The upper cover of a flooded underwater drone smooths the flow over a rigid hull. Positions are x to port, y aft, z up from the seam, in mm.

- Four M4 screws hold it at (±45, −177) and (±105, 85).
- It meets the lower cover at z = 0. Posts at (±52, −243) and blocks at (±201, −155) are bonded inside.
- It clears 78 mm thruster tunnels at (±116, −40), 14 mm pillars at (±80, 22) and (±45, 86), a 30 mm antenna at (0, 116), 25 mm posts at (±66, 140), and nuts and washers up to 16 mm across at (±64, 37) and (0, 63). These hang from the arm plate, which lies on the pillars at z = 105.
- Bow thrusters draw through the front, about 130 mm wide each side. A 36 mm headlight shines out through each of these openings, at (±108, −249) and z = 47. A camera looks out between x = ±57.
- Bow jets leave outboard of the line (207, −94) to (169, −55) and, behind it, of x = 169.
- Trapped air must escape.
- Sun and salt; 60 a year.

Sixty covers a year don't repay an injection mould, so I vacuum form ASA, which stands sunlight, to a 2.5 mm wall and rout the openings. The tool has about 1.6 times the area of its footprint, so the sheet starts at 4 mm and thins to 2.5 mm on average. The sides have 3° of draft to leave the tool.

The tunnel openings are 79 mm and their mouths flare at 35°, which leads water in. Pillars get 17 mm holes, the antenna 32 mm, the two posts 27 mm and the nuts 18 mm, so once the arm plate is off its pillars, the cover lifts off straight without touching them.

Each M4 head needs a flat seat on a curved skin. I form an 11 mm dimple there and drill it 5 mm. The front has two rounded intakes and an arch 114 mm wide for the camera, with a shallow dish above it. Behind the intakes the trim line cuts in from the flank to x = 169, which frees the jets.

Two 4 mm holes let air out. The edge stops 0.3 mm above the seam, so small forming errors don't hold the covers apart.

The model, in build123d:

```python
"""Top shell."""

import math
from bisect import bisect
from functools import cache
from itertools import accumulate
from build123d import *

SIDES = (1, -1)
CLEAR = {2.5: 2.9, 3: 3.4, 3.5: 4, 4: 4.5, 5: 5.5, 6: 6.6, 10: 10.5}
SKIN_ROWS = {
    1: [(-281, 24, 9, 2.5, 0, 0, 1), (-281, 80, 27, 3, -2, 3, 1), (-281, 140, 46, 3.6, -4, 9, 1), (-281, 185, 59, 4.2, -5, 14, 1),
        (-280, 203, 66, 4.5, -5, 15, 1), (-266, 205, 71, 4.4, 0, 13, 0.96), (-238, 206, 79, 4.2, 14, 8, 0.8), (-195, 207, 88, 4, 15, 2, 0.55),
        (-130, 207, 97, 4, 8, 0, 0.22), (-55, 207, 103, 4, 3, 1, 0), (20, 205, 103, 4.2, 1, 1, 0), (95, 200, 100, 4.2, 0, 0, 0),
        (150, 190, 94, 4, 2, 0, 0), (200, 175, 80, 3.5, 2, 0, 0)],
    -1: [(-281, 24, 9, 2.5, 0, 0, 1), (-281, 80, 28, 3, 1, 0, 1), (-281, 140, 48, 3.6, 3, 0, 1), (-281, 185, 62, 4.2, 6, 0, 1),
         (-280, 203, 70, 4.6, 8, 0, 1), (-266, 205, 76, 4.8, 8, 0, 0.96), (-238, 206, 83, 5, 6, 0, 0.8), (-195, 207, 89, 5.5, 5, 0, 0.55),
         (-130, 207, 94, 6, 2, 0, 0.22), (-55, 207, 97, 6.2, 0, 0, 0), (20, 205, 90, 6, 2, 0, 0), (95, 200, 54, 5, 26, 0, 0),
         (150, 190, 56, 4.5, 20, 0, 0), (200, 175, 56, 4, 12, 0, 0)]}
NOSE_SWEEP, NOSE_RAKE = 680, 250  # the nose falls back by x^2 / sweep + z^2 / rake
HUMP_SPAN, BROW_AT, BROW_SPAN = 0.48, 0.54, 0.26  # shares of the half width
SHELL_WALL = 2.5
SHELL_DRAFT = 3
SEAM_GAP = 0.3
INTAKE = [(69, 0), (73, 26), (81, 42), (92, 64), (111, 74), (135, 66), (160, 53), (184, 42), (197, 14), (196, -18), (181, -47), (146, -62), (104, -57), (78, -35)]
BAY_HALF, BAY_TOP, BAY_CORNER, BAY_BACK = 57, 53, 54, -212
FLANK_CUT = [((230, -118), 0), ((169, -55), 20)]  # the bow jets leave behind this edge
DISH_R, DISH_ANGLE, DISH_Z = 39.5, 35, {1: 80, -1: 84}  # mouths of the lift tunnels
SHELL_SCREWS = {1: [(45, -177), (105, 85)], -1: [(70, -225), (82, 34)]}
DIMPLE_R, DIMPLE_DEEP, DENT_BLEND = 5.5, 1.5, 5
SEAM_SCREW, SCOOP_R = (201, -155), 4
FOREHEAD_Y, FOREHEAD_R, FOREHEAD_DEEP = -210, 120, 4  # the shallow dish above the camera bay
AIR_VENTS = [((-50, -231), 4), ((0, -80), 4)]  # place, diameter
PEG_D = 4
HULL_PLAN = [((62, -268), 0), ((85, -232), 70), ((90, -172), 6), ((78, -162), 6), ((78, -108), 12), ((167, -76), 45),
             ((167, 78), 100), ((141, 131), 40), ((60, 176), 30), ((0, 176), 0)]
HULL_WALL = 1.8
HULL_SPLIT = 22
PORT_AT = (66, 140)
PORT_HEAD = (25, 13)
LIFT_AT = (116, -40)
POD_AT = (188, -152, -59)
POD_ROLL = 35
POD_PEGS, FOOT_PEG, CHIN_PEGS = (-180, -120), 9, [(0, -198), (0, -170)]
PHONE_D = 16
PHONE_Y = -139
FEET = {"bow": (92, -143), "stern": (65, 84)}
SONAR_AT = (0, -128)
SONAR_D = 36
WELL_AT = (0, 122)
WELL_D = 88
LID_SCREW_R = 52
POD_POST_D = 15
ANTENNA_AT = (0, 116)
ANTENNA_D = 30
WEIGHT_D = 40
TRIM = {(50, -152, -60): 2, (108, 97, -24): 4}  # seats of the port trim stations, and the weights on each for the sea with both arms
BASE_BALL = (64, 37, 133)
EYE_AT = (0, 63)
PILLARS = [(80, HULL_SPLIT), (45, 86)]
PILLAR_D = 14


def turned(profile):
    """A solid of revolution about z from (radius, z) corners; a third number is the radius of the arc that ends there."""
    with BuildPart() as part:
        with BuildSketch(Plane.XZ):
            with BuildLine():
                for a, b in zip(profile, profile[1:] + profile[:1]):
                    if len(b) > 2:
                        RadiusArc(a[:2], b[:2], b[2])
                    else:
                        Line(a[:2], b)
            make_face()
        revolve(axis=Axis.Z)
    return part.part


def corner(a, b, c, r):
    """Start, middle and end of the arc of radius r in the corner a-b-c."""
    u, v = (a - b).normalized(), (c - b).normalized()
    half = math.radians(u.get_angle(v)) / 2
    return b + u * (r / math.tan(half)), b + (u + v).normalized() * (r / math.sin(half) - r), b + v * (r / math.tan(half))


def outline(corners):
    """A face from ((x, y), radius) corners."""
    p = [Vector(*at) for at, _ in corners]
    if sum(a.cross(b).Z for a, b in zip(p, p[1:] + p[:1])) < 0:
        return outline(corners[::-1])
    arcs = [corner(p[k - 1], p[k], p[(k + 1) % len(p)], r) if r else (p[k],) for k, (_, r) in enumerate(corners)]
    with BuildSketch(mode=Mode.PRIVATE) as sketch:
        with BuildLine():
            for before, arc in zip(arcs[-1:] + arcs, arcs):
                if (before[-1] - arc[0]).length > 1e-6:
                    Line(before[-1], arc[0])
                if len(arc) > 1:
                    ThreePointArc(*arc)
        make_face()
    return sketch.sketch


def both_sides(half):
    """The corners of a port half and of its mirror image."""
    half = [c for c in half if c[0][0]]
    return half + [((-x, y), r) for (x, y), r in half[::-1]]


def pairs(spots):
    return [(s * x, *rest) for x, *rest in spots for s in SIDES]


def prism(sketch, z0, z1, plane=Plane.XY):
    with BuildPart() as part:
        with BuildSketch(plane.offset(min(z0, z1))):
            add(sketch)
        extrude(amount=abs(z1 - z0))
    return part.part


def rod(d, a, b):
    a, b = Vector(a), Vector(b)
    return Solid.make_cylinder(d / 2, (b - a).length, Plane(a, z_dir=b - a))


def post(d, at, z0, z1):
    return rod(d, (*at, min(z0, z1)), (*at, max(z0, z1)))


def block(x, y, z):
    return Solid.make_box(*(abs(b - a) for a, b in (x, y, z)), Plane((min(x), min(y), min(z))))


def ring_of(r, count, start=0):
    return [(r * math.cos(a), r * math.sin(a)) for a in (math.radians(start + 360 * k / count) for k in range(count))]


def frame_at(origin, z, x=None):
    return Plane(origin, x_dir=x, z_dir=z).location


def spot(place, *at):
    return (place * Pos(*at)).position


def way(place, *along):
    return spot(place, *along) - place.position


def bell(u):
    return math.cos(u * math.pi / 2) ** 2 if abs(u) < 1 else 0


@cache
def skin_section(side, u):
    """The port half of the skin's section, u rows from the nose, from seam to crown, with the length run along it."""
    rows = SKIN_ROWS[side]
    rows = [[2 * a - b for a, b in zip(rows[0], rows[1])], *rows, [2 * a - b for a, b in zip(rows[-1], rows[-2])]]
    k = min(max(int(u), 0), len(rows) - 4)
    t = u - k
    weights = ((1 - t) ** 3, 3 * t ** 3 - 6 * t * t + 4, -3 * t ** 3 + 3 * t * t + 3 * t + 1, t ** 3)
    y, half, high, n, hump, brow, sweep = (sum(w * row[i] for w, row in zip(weights, rows[k:])) / 6 for i in range(7))
    draft, points = math.tan(math.radians(SHELL_DRAFT)), []
    for step in range(241):
        c, s = math.cos(step * math.pi / 480), math.sin(step * math.pi / 480)
        across, rise = (v / (c ** n + s ** n) ** (1 / n) for v in (c, s))
        z = high * rise + hump * bell(across / HUMP_SPAN) + brow * bell((across - BROW_AT) / BROW_SPAN)
        x = (half - draft * high * rise) * across
        points.append((x, y + sweep * (x * x / NOSE_SWEEP + z * z / NOSE_RAKE + draft * z), z))
    return points, [0, *accumulate(math.dist(a, b) for a, b in zip(points, points[1:]))]


def skin_point(side, u, v):
    points, run = skin_section(side, u)
    k = min(max(bisect(run, v * run[-1]) - 1, 0), len(run) - 2)
    t = (v * run[-1] - run[k]) / (run[k + 1] - run[k])
    return Vector(*(a + (b - a) * t for a, b in zip(points[k], points[k + 1])))


@cache
def skin(side, depth=0):
    """The top (1) or bottom (-1) half of the body, less depth all round; it runs a little past the seam."""
    count, across, sections = 3 * (len(SKIN_ROWS[side]) - 1), 18, []
    for i in range(count + 1):
        u, half = i / 3, []
        for j in range(across + 1):
            v = j / across
            normal = (skin_point(side, u + 0.01, v) - skin_point(side, u - 0.01, v)).cross(skin_point(side, u, v + 0.01) - skin_point(side, u, v - 0.01))
            half.append(skin_point(side, u, v) - normal.normalized() * depth)
        half.insert(0, half[0] * 2 - half[1])
        if i in (0, count):
            half = [Vector(p.X, half[1].Y, p.Z) for p in half]
        points = [(p.X, p.Y, side * p.Z) for p in half[:-1]] + [(0, half[-1].Y, side * half[-1].Z)] + [(-p.X, p.Y, side * p.Z) for p in half[-2::-1]]
        sections.append(Wire([Edge.make_spline([Vector(p) for p in points], parameters=list(range(len(points)))), Edge.make_line(points[-1], points[0])]))
    return Solid.make_loft(sections)


@cache
def skin_z(side, x, y, depth=0):
    """How far the skin stands from the seam over a place in the plan."""
    return max(side * p.Z for p, _ in skin(side, depth).find_intersection_points(Axis((x, y, 0), (0, 0, 1))))


@cache
def seat_z(side, x, y):
    """The floor of a shell screw's dimple, from the seam."""
    return round(min(skin_z(side, abs(x) + dx, y + dy) for dx, dy in ring_of(DIMPLE_R, 4, 45)) - DIMPLE_DEEP)


def dents(side, depth):
    """What is formed into a shell, grown by depth: tunnel mouths, screw dimples, the forehead's dish, and the scoops of the seam screws."""
    flip = Rot(0, 90 - 90 * side, 0)

    def cup(r, angle, high):
        r += depth * math.tan(math.radians(45 - angle / 2))
        return turned([(0, -depth), (r, -depth), (r + (high + depth) * math.tan(math.radians(angle)), high), (0, high)])

    found = [Pos(x, y, side * (DISH_Z[side] - 6)) * flip * cup(DISH_R - 6 * math.tan(math.radians(DISH_ANGLE)), DISH_ANGLE, 40) for x, y in pairs([LIFT_AT])]
    found += [Pos(x, y, side * seat_z(side, x, y)) * flip * cup(DIMPLE_R, 50, 12) for x, y in pairs(SHELL_SCREWS[side])]
    if side > 0:
        fore, middle, aft = (Vector(0, y, skin_z(side, 0, y)) for y in (FOREHEAD_Y - 20, FOREHEAD_Y, FOREHEAD_Y + 20))
        out = Vector(1, 0, 0).cross(aft - fore).normalized()
        found.append(frame_at(middle + out * (FOREHEAD_R - FOREHEAD_DEEP), (1, 0, 0), out) * Solid.make_sphere(FOREHEAD_R + depth))
    else:
        for x, y in pairs([SEAM_SCREW]):
            lean = frame_at((x, y, 0), (-math.copysign(math.tan(math.radians(SHELL_DRAFT)), x), 0, -1), (0, math.copysign(1, x), 0))
            vee = outline([((-30, 30 - (SCOOP_R + depth) * 2 ** 0.5), 0), ((0, -(SCOOP_R + depth) * 2 ** 0.5), SCOOP_R + depth), ((30, 30 - (SCOOP_R + depth) * 2 ** 0.5), 0)])
            found.append((lean * prism(vee, -10, 110)) & block((-300, 300), (-300, 0), (-100, depth - SHELL_WALL)))
    return found


@cache
def formed(side, depth):
    with BuildPart() as part:
        add(skin(side, depth))
        add(dents(side, depth), mode=Mode.SUBTRACT)
        crown = part.faces().filter_by(GeomType.BSPLINE).sort_by(SortBy.AREA)[-1]
        fillet(crown.inner_wires().edges(), DENT_BLEND - depth)
    return part.part


def shell_plan():
    """The trim line of both shells, seen from above."""
    lip = FLANK_CUT[1][0][0] - HULL_PLAN[5][0][0]
    stern = [((x + lip, y + lip * (k > 0)), r) for k, ((x, y), r) in enumerate(HULL_PLAN[6:-1])]
    return outline(both_sides([((FLANK_CUT[0][0][0], -300), 0), *FLANK_CUT, *stern]))


def intake_outline(s):
    with BuildSketch(mode=Mode.PRIVATE) as sketch:
        with BuildLine():
            Spline(*[(s * x, z) for x, z in INTAKE], periodic=True)
        make_face()
    return sketch.sketch


def bay_outline(side):
    """The camera bay: an arch in the top shell, seen from ahead, and a notch in the bottom shell, seen from below."""
    if side > 0:
        return outline(both_sides([((BAY_HALF, -30), 0), ((BAY_HALF, BAY_TOP), BAY_CORNER)]))
    return outline(both_sides([((BAY_HALF, -310), 0), ((BAY_HALF, BAY_BACK), 20)]))


def lid_notches():
    with BuildSketch(mode=Mode.PRIVATE) as sketch:
        with Locations(WELL_AT):
            SlotCenterToCenter(2 * LID_SCREW_R, POD_POST_D + 3)
    return sketch.sketch


def shell_openings(side):
    """Round openings that are routed from above or below, as (place, diameter)."""
    found = [(at, 2 * DISH_R) for at in pairs([LIFT_AT])]
    if side < 0:
        return found + [(WELL_AT, WELL_D + 2 * HULL_WALL + 2), (SONAR_AT, SONAR_D + 2)] + [(seat[:2], WEIGHT_D + 4) for seat in pairs(TRIM)]
    found.append((ANTENNA_AT, ANTENNA_D + 2))
    return found + [(at, PILLAR_D + 3) for at in pairs(PILLARS)] + [(at, 18) for at in pairs([BASE_BALL[:2]]) + [EYE_AT]] + [(at, PORT_HEAD[0] + 2) for at in pairs([PORT_AT])]


def pod_place(s, y=PHONE_Y):
    """A place on a bow pod's long axis, with z pointing out of the shell."""
    return Pos(s * POD_AT[0], y, POD_AT[2]) * Rot(0, s * (90 + POD_ROLL), 0)


def belly_hole(inside, out):
    """Where a line from within leaves the bottom shell, and the way back in."""
    out = Vector(out)
    return tuple(max((p for p, _ in skin(-1).find_intersection_points(Axis(inside, out))), key=out.dot)), tuple(-out)


def pod_hole(s, y):
    return belly_hole(pod_place(s, y).position, way(pod_place(s), 0, 0, 1))


def peg_holes(which, s=1):
    """The two holes that place a pod, the chin, or a bow or stern foot."""
    if which == "pod":
        return [pod_hole(s, y) for y in POD_PEGS]
    spots = CHIN_PEGS if which == "chin" else [(s * FEET[which][0], FEET[which][1] + t * FOOT_PEG) for t in SIDES]
    return [belly_hole((*at, 0), (0, 0, -1)) for at in spots]


def shell_holes(side):
    """Drilled holes, as (place on the outside, direction, diameter)."""
    found = [((x, y, side * seat_z(side, x, y)), (0, 0, -side), 5) for x, y in pairs(SHELL_SCREWS[side])]
    if side > 0:
        return found + [((*at, skin_z(side, *at)), (0, 0, -1), d) for at, d in AIR_VENTS]
    found += [((x, y, -SHELL_WALL), (0, 0, 1), CLEAR[3]) for x, y in pairs([SEAM_SCREW])] + [(*hole, PEG_D) for hole in peg_holes("chin")]
    for s in SIDES:
        found += [(*pod_hole(s, PHONE_Y), PHONE_D + 1)] + [(*hole, PEG_D) for which in ("pod", *FEET) for hole in peg_holes(which, s)]
    return found


@cache
def shell(side):
    with BuildPart() as part:
        add(formed(side, 0))
        add(prism(shell_plan(), SEAM_GAP * (side > 0), side * 150), mode=Mode.INTERSECT)
        add([prism(intake_outline(s), 205, 300, Plane.XZ) for s in SIDES], mode=Mode.SUBTRACT)
        add(prism(bay_outline(1), 235, 300, Plane.XZ) if side > 0 else prism(bay_outline(-1), 10, -150), mode=Mode.SUBTRACT)
        add(formed(side, SHELL_WALL), mode=Mode.SUBTRACT)
        add([post(d, at, 0, side * 150) for at, d in shell_openings(side)], mode=Mode.SUBTRACT)
        if side < 0:
            add(prism(lid_notches(), 0, -150), mode=Mode.SUBTRACT)
        add([rod(d, Vector(at) - Vector(along) * 3, Vector(at) + Vector(along) * 6) for at, along, d in shell_holes(side)], mode=Mode.SUBTRACT)
    return part.part


result = shell(1)
```
